The battery of a delivery robot should stand on something soft, not on steel. It weighs 9 kg and measures 260 x 120 mm underneath. Two supports per robot, centred 104 mm either side of its middle, lie on a coated steel base plate.

Caster screws come up through that plate near the battery's ends and stand 5.5 mm proud. With the press nuts round them, 4 mm high, they take up the room from 124 mm outward. Welded stops with 3 mm thick feet reach under the battery between 50 and 80 mm from the middle. The battery must touch neither. Hold-down straps, 20 mm wide, cross it 108 mm from the middle.

The support has to stay put when the battery is lifted out, and should damp the jolts of floor joints. 400 a year.

EPDM sheet, 8 mm thick and self-adhesive, cut to a plain 30 x 110 mm rectangle with 3 mm corners. The adhesive keeps it on the plate when the battery comes out, and no screw end can meet the battery's case.

The thickness follows from the screws: 5.5 mm of thread leaves 2.5 mm of air. The battery's weight presses with only 88 N on 6,600 mm², or 0.013 MPa. Straps and jolts add to that, but even ten times as much sinks solid rubber of about 3 MPa by less than 0.4 mm, so that gap stays.

The width fits between the obstacles. The pad spans 89 to 119 mm from the middle, 9 mm from the stops' feet and 5 mm from the screws' nuts. It also lies under the strap, whose pull then goes straight down into the rubber. Lengthwise it ends 5 mm inside the battery at each end.

The model, in build123d:

```python
"""Battery pad."""

from functools import cache
from build123d import *

BATTERY = (260, 120, 180)
PAD_T = 8


def oblong(wide, long, r, z0, z1, at=((0, 0),), mode=Mode.ADD, plane=Plane.XY):
    """Rounded rectangles between two heights; with no r their ends are fully round."""
    with BuildSketch(plane.offset(z0)) as sketch:
        with Locations(*at):
            if r:
                RectangleRounded(wide, long, r)
            else:
                SlotOverall(max(wide, long), min(wide, long), rotation=90 * (long > wide))
    extrude(sketch.sketch, z1 - z0, dir=plane.z_dir, mode=mode)


@cache
def make_battery_pad():
    with BuildPart() as part:
        oblong(30, BATTERY[1] - 10, 3, 0, PAD_T)
    return part.part


result = make_battery_pad()
```
